Two identical halves, 100,000 a year in all, close the magnetic path of a small flyback transformer that delivers up to 13.5 W at 75 kHz. Measured from the plane where the halves meet, each enters a bobbin that reaches 7 mm back; its bore is 5.8 mm square with 0.45 mm corner radii, and its flanges are 13.8 mm across. The pair must store the energy of each pulse without saturating when hot.

At 75 kHz solid metal would lose too much to eddy currents, so the half is MnZn ferrite, pressed and fired. I choose the standard E 20/10/6 shape.

The middle leg is 5.6 mm square in the 5.8 mm bore. Its long edges have 0.3 mm bevels, because sharp ones would foul the bore's rounded corners. The window is 14.4 mm wide and 7.2 mm deep, which leaves 0.3 mm beside each flange and 0.2 mm behind it. The two outer legs, 2.8 mm each, together match the middle leg's section.

Energy is stored in an air gap. The outer legs are ground flat to meet their partners, and the middle leg is ground 0.25 mm shorter, so a pair leaves 0.5 mm. At 80% efficiency each pulse holds 13.5 / 0.8 / 75,000 = 0.23 mJ. Over 31 mm² and 0.5 mm that makes √(2μ₀E / Ag) = 0.19 T, below the 0.3 T or so at which hot ferrite saturates.

CAD program (CadQuery, mm):

```python
"""Transformer core. One E half; its legs end at x = 0."""

import cadquery as cq

E_CORE, E_LEG, E_WINDOW, AIR_GAP = (10, 20, 5.6), 5.6, (7.2, 14.4), 0.5  # E 20/10/6, IEC 63093-8
LEG_BEVEL = 0.3

length, width, thickness = E_CORE
window_width = (E_WINDOW[1] - E_LEG) / 2
window_middle = (E_WINDOW[1] + E_LEG) / 4

core = cq.Workplane("XY").box(length, width, thickness, centered=(False, True, True))
windows = (
    cq.Workplane("XY")
    .pushPoints([(E_WINDOW[0] / 2, -window_middle), (E_WINDOW[0] / 2, window_middle)])
    .rect(E_WINDOW[0], window_width)
    .extrude(thickness, both=True)
)
core = core.cut(windows)

# The middle leg's edges clear the corners of the bobbin's bore
core = (
    core.edges("|X")
    .edges(cq.selectors.BoxSelector((0, -E_LEG, -thickness), (length, E_LEG, thickness)))
    .chamfer(LEG_BEVEL)
)

# Half of the flyback's air gap
gap = cq.Workplane("XY").box(AIR_GAP / 2, E_LEG, 2 * thickness, centered=(False, True, True))
result = core.cut(gap)
```
